An operator reads a robot's vacuum switch on the side of its control box, where a slanted housing is to be closed by this panel. The housing's opening is 160 mm long and 144 mm high. From its lower corner at the rear, M3 threads stand 10 and 80 mm along, at heights of 6.5 and 137.5 mm. The housing is a wedge: square to the panel's back, it is 50 mm deep at 47 mm along and 26 mm at 114 mm. The switch has a 40 mm square frame and snaps into a 36 mm square hole in 1.5 mm sheet; its body is 24 mm deep. Some customers add up to three more switches later, and their places should stay closed until then. The panel is touched daily. 300 robots a year.

The switch's clips set the thickness, 1.5 mm, so I laser-cut the panel from DC01 sheet to the full 160 x 144 mm, with 2 mm corners. Four 3.4 mm holes match the housing's threads.

The four places form a grid, 43 mm apart along the panel and 46 mm in height, which leaves 3 mm between two frames side by side and 6 mm between two frames one above the other. One place gets the 36 mm opening. The other three are outlined by four slots each, 29.5 mm long and 1.5 mm wide, that leave bridges of about 2.5 mm at the corners. They cost only cutting time. A bridge takes about 0.9 kN to shear, too much for bare hands, so a square is sawn out with the panel off.

The slots' outer edges bound a 36 mm square, like the opening. Once the bridges are filed flush, a later switch snaps in without an adapter plate. Slots along the outline of the switch's 40 mm frame would leave a hole 41.5 mm wide, more than the frame covers.

The front two places lie at 90 mm along, because the housing gets shallower toward the front. A switch's body reaches 22.5 mm behind the panel, and at its front edge, 108 mm along, the housing is 28 mm deep. With the places at 114 mm along, that edge would have 19.2 mm, 3.3 mm too little. At 90 mm the upper frame ends at a height of 134 mm, 0.65 mm below the 5.7 mm head of the M3 button screw at 80 mm along. The panel is tumbled, since hands meet its edges, and then powder coated.

CAD program (FreeCAD, mm):

```python
"""Gauge panel."""

import FreeCAD as App
import Part
from FreeCAD import Vector


def grid(xs, ys):
    return [(x, y) for x in xs for y in ys]


def pair(half, middle=0):
    return (middle - half, middle + half)


CLEAR = {3: 3.4, 4: 4.5, 5: 5.5, 6: 6.6, 8: 9, 10: 11, 16: 18}  # ISO 273 medium
PANEL_T = 1.5
GAUGE_L = 160
GAUGE_H = 144
GAUGE_WINDOW = 40
GAUGE_WINDOWS = grid((47, 90), (68, 114))  # the housing gets shallower toward the front
GAUGE_SCREWS = grid((10, GAUGE_L / 2), (6.5, GAUGE_H - 6.5))


def oblong(x0, x1, y0, y1, radius=0):
    block = Part.makeBox(x1 - x0, y1 - y0, PANEL_T, Vector(x0, y0, 0))
    if radius:
        upright = [e for e in block.Edges if abs(e.Vertexes[0].Z - e.Vertexes[1].Z) > PANEL_T / 2]
        block = block.makeFillet(radius, upright)
    return block


def centred(length, width, radius=0, at=(0, 0)):
    return oblong(*pair(length / 2, at[0]), *pair(width / 2, at[1]), radius)


panel = oblong(0, GAUGE_L, 0, GAUGE_H, 2)
cuts = [centred(GAUGE_WINDOW - 4, GAUGE_WINDOW - 4, 1, GAUGE_WINDOWS[1])]
for x, y in GAUGE_SCREWS:
    cuts.append(Part.makeCylinder(CLEAR[3] / 2, PANEL_T, Vector(x, y, 0)))
for x, y in GAUGE_WINDOWS[:1] + GAUGE_WINDOWS[2:]:  # knock-outs for three more switches, as wide as the opening
    for side in pair((GAUGE_WINDOW - 5.5) / 2):
        cuts.append(centred(GAUGE_WINDOW - 10.5, 1.5, 0, (x, y + side)))
        cuts.append(centred(1.5, GAUGE_WINDOW - 10.5, 0, (x + side, y)))

result = panel.cut(cuts)
Part.show(result)
```
